The diagonal arms of a heavy cargo drone are carbon tubes, 50 mm outside, with a ply of glass where metal fittings sit. Struts are held on each tube by friction clamps. A stop is wanted that keeps these clamps from creeping inward.

- Measured from the aircraft's axis, the first clamp's inner face lies at 900 mm. The hinge fitting on the same tube ends at 670 mm.
- The clamp's ring is 57 mm outside and bears flat against the stop.
- The stop must neither slide nor turn, even if its adhesive lets go.
- The arm bends up and down in flight, so the tube may not be weakened at its top or bottom.
- It is slid on from the tube's end during assembly, before the clamps.
- 240 a year, used outdoors.

A plain ring bonded on the tube does this, turned from 6061 bar and bored from both ends.

The bore is 50.2 mm, which leaves a 0.1 mm glue line all round. The tube's glass ply keeps the aluminium off the carbon, which would corrode it outdoors. The outside is 55 mm, just inside the clamp's 57 mm ring, so the clamp meets the sleeve's flat end face, 1.4 mm wide between its chamfers. At 158 mm long the sleeve ends at 900 mm and starts at 742, clear of the hinge fitting. That gives about 25,000 mm² of bond.

In case the bond fails, four M4 screws stand with their tips in holes in the tube: two opposite each other at 25 mm from the inner end, two at 133 mm. The outer pair is also 25 mm from its own end, so the sleeve fits either way round and needs no mark. A sleeve 3 mm shorter at its inner end would have its pairs 22 and 25 mm from the ends: put on the wrong way round, it would still take its screws, but end at 897 mm, 3 mm short of the clamp. The screws enter from the sides, at the tube's neutral axis, where bending up and down puts least stress on the carbon. Their threads go right through the wall and are tapped in a jig. Chamfers of 0.5 mm at both ends of the bore help it over the tube.

The part in build123d (millimetres):

```python
"""Arm sleeve. z runs outward along the arm from the sleeve's inner end, 742 mm from the aircraft's axis; x is up."""

from collections import namedtuple
from functools import cache
from build123d import *

Y = Vector(0, 1, 0)
Z = Vector(0, 0, 1)
PITCH = {3: 0.5, 4: 0.7, 5: 0.8, 6: 1, 8: 1.25, 10: 1.5, 12: 1.75}
LEAD = 0.5  # lead-in chamfer
Bore = namedtuple("Bore", "at along d depth kind sink", defaults=["drill", 0])


def sleeve(od, bore, z0, z1, lead=LEAD):
    """Outside and inside profile, as (r, z), of a plain turned ring."""
    r, b = od / 2, bore / 2
    return [(r - lead, z0), (r, z0 + lead), (r, z1 - lead), (r - lead, z1)], [(b + lead, z0), (b, z0 + lead), (b, z1 - lead), (b + lead, z1)]


ARM_SEAT = 50.2
PIN_SCREW = 4


def pin_holes(d, *levels, axis=Y):
    return [Bore(axis * s * d / 2 + Z * z, axis * -s, PIN_SCREW, (d - ARM_SEAT) / 2 + LEAD, "tap through") for z in levels for s in (1, -1)]


SLEEVE_D = 55
SLEEVE_L = 158
SLEEVE_PINS = (25, 133)  # each pair 25 from its end, so that the sleeve fits either way round
ARM_SLEEVE = sleeve(SLEEVE_D, ARM_SEAT, 0, SLEEVE_L)
ARM_SLEEVE_PINS = pin_holes(SLEEVE_D, *SLEEVE_PINS)


def half_section(outside, inside=()):
    """The section of a turned piece from its two profiles, each running toward +z; (r, z, radius) ends a convex arc."""
    back = list(inside)[::-1] or [(0, outside[-1][1]), (0, outside[0][1])]
    if back[-1][0] == 0:
        back.append((0, outside[0][1]))
    elif back[0][0] == 0:
        back = [(0, outside[-1][1]), *back]
    points = [*outside, *back, outside[0][:2]]
    with BuildSketch(Plane.XZ) as section:
        with BuildLine():
            for a, b in zip(points, points[1:]):
                if len(b) == 3:
                    RadiusArc(a[:2], b[:2], -b[2])
                elif a[:2] != b:
                    Line(a[:2], b)
        make_face()
    return section.sketch


def drill_depth(hole):
    return hole.depth + 3 * PITCH[hole.d] if hole.kind == "tap" else hole.depth


def bores(holes):
    """What the holes take away. A blind thread has three pitches of core hole under it."""
    solids = []
    for hole in holes:
        plane = Plane(origin=Vector(hole.at) - Vector(hole.along), z_dir=hole.along)
        solids.append(Solid.make_cylinder(hole.d / 2, hole.depth + 1, plane))
        if hole.kind == "tap":
            solids[-1] += Solid.make_cylinder((hole.d - PITCH[hole.d]) / 2, drill_depth(hole) + 1, plane)
        if hole.sink:
            solids[-1] += Solid.make_cone(hole.sink / 2 + 1, 0, hole.sink / 2 + 1, plane)
    return solids


def turned(profile, holes=()):
    with BuildPart() as piece:
        revolve(half_section(*profile), Axis.Z)
        if holes:
            add(bores(holes), mode=Mode.SUBTRACT)
    return piece.part


@cache
def make_arm_sleeve():
    return turned(ARM_SLEEVE, ARM_SLEEVE_PINS)


result = make_arm_sleeve()
```
